- Stops a robot's forearm from swinging too far, in both directions, if the control fails.
- It belongs to the upper arm: a welded steel tube, 100 wide, 140 high, 6 mm walls. Datum: that tube's underside, with the pin's axis vertical, on the tube's centreline and 205 mm from the elbow axis.
- The forearm, an 80 mm square tube, sweeps below, from 18 to 98 mm under the datum.
- A polyurethane sleeve takes the blow: 140 mm outside, 60 mm high, bore 39.5 mm, made to stretch over a 40 mm pin. It belongs 18 to 78 mm under the datum and must not slip off.
- Load: 110 J at full speed, which the sleeve turns into 12 kN sideways at its middle.
- 60 a year.

The sleeve fixes the diameter at 40 mm, so the pin is a length of bright bar, sawn, faced and tapped. It reaches 78 mm below the arm, where the sleeve ends.

The blow acts 48 mm under the arm: 12,000 × 48 = 576,000 N mm. A 40 mm bar has 6,283 mm³, so the stress at the underside is 92 MPa. In S355 that leaves a factor of nearly four.

A single 6 mm wall would bend under that moment. The pin therefore runs through the whole 140 mm of the tube and is welded into both flanges. They take the moment as a pair of forces: about 4.6 kN at the top and 16.6 kN at the bottom.

An M12 thread, 24 mm deep in the lower end, takes a screw and a wide washer that keep the sleeve on. It ends well below the section that bends most. A 1 mm chamfer helps the sleeve start.

The model, in CadQuery:

```python
"""Stop pin. Welded through both flanges of the upper arm. A sleeve on its lower end takes the forearm's 110 J in 27 of squeeze, at 12 kN, which is 92 MPa in the pin."""

from math import radians, tan
import cadquery as cq

PITCH = {3: 0.5, 4: 0.7, 5: 0.8, 6: 1, 8: 1.25, 10: 1.5, 12: 1.75, 16: 2}
CORE = {3: 2.5, 4: 3.3, 5: 4.2, 6: 5, 8: 6.8, 10: 8.5, 12: 10.2}
THREAD = {4: 9, 5: 11, 6: 16, 8: 20, 10: 22, 12: 24}  # depth of a blind thread

ARM_H = 140
STOP_PIN = 40
STOP_DROP = 78


def blind_thread(m, depth):
    """Tapped hole up from the origin, drilled three pitches deeper, with the drill's point."""
    floor = depth + 3 * PITCH[m]
    core = CORE[m] / 2
    return (
        cq.Workplane("XZ")
        .polyline([(0, 0), (m / 2, 0), (m / 2, depth), (core, depth), (core, floor), (0, floor + core / tan(radians(59)))])
        .close()
        .revolve(360, (0, 0), (0, 1))
    )


pin = (
    cq.Workplane("XY", origin=(0, 0, -STOP_DROP))
    .circle(STOP_PIN / 2)
    .extrude(STOP_DROP + ARM_H)
    .faces("<Z")
    .edges()
    .chamfer(1)
    .cut(blind_thread(12, THREAD[12]).translate((0, 0, -STOP_DROP)))
)

result = pin
```
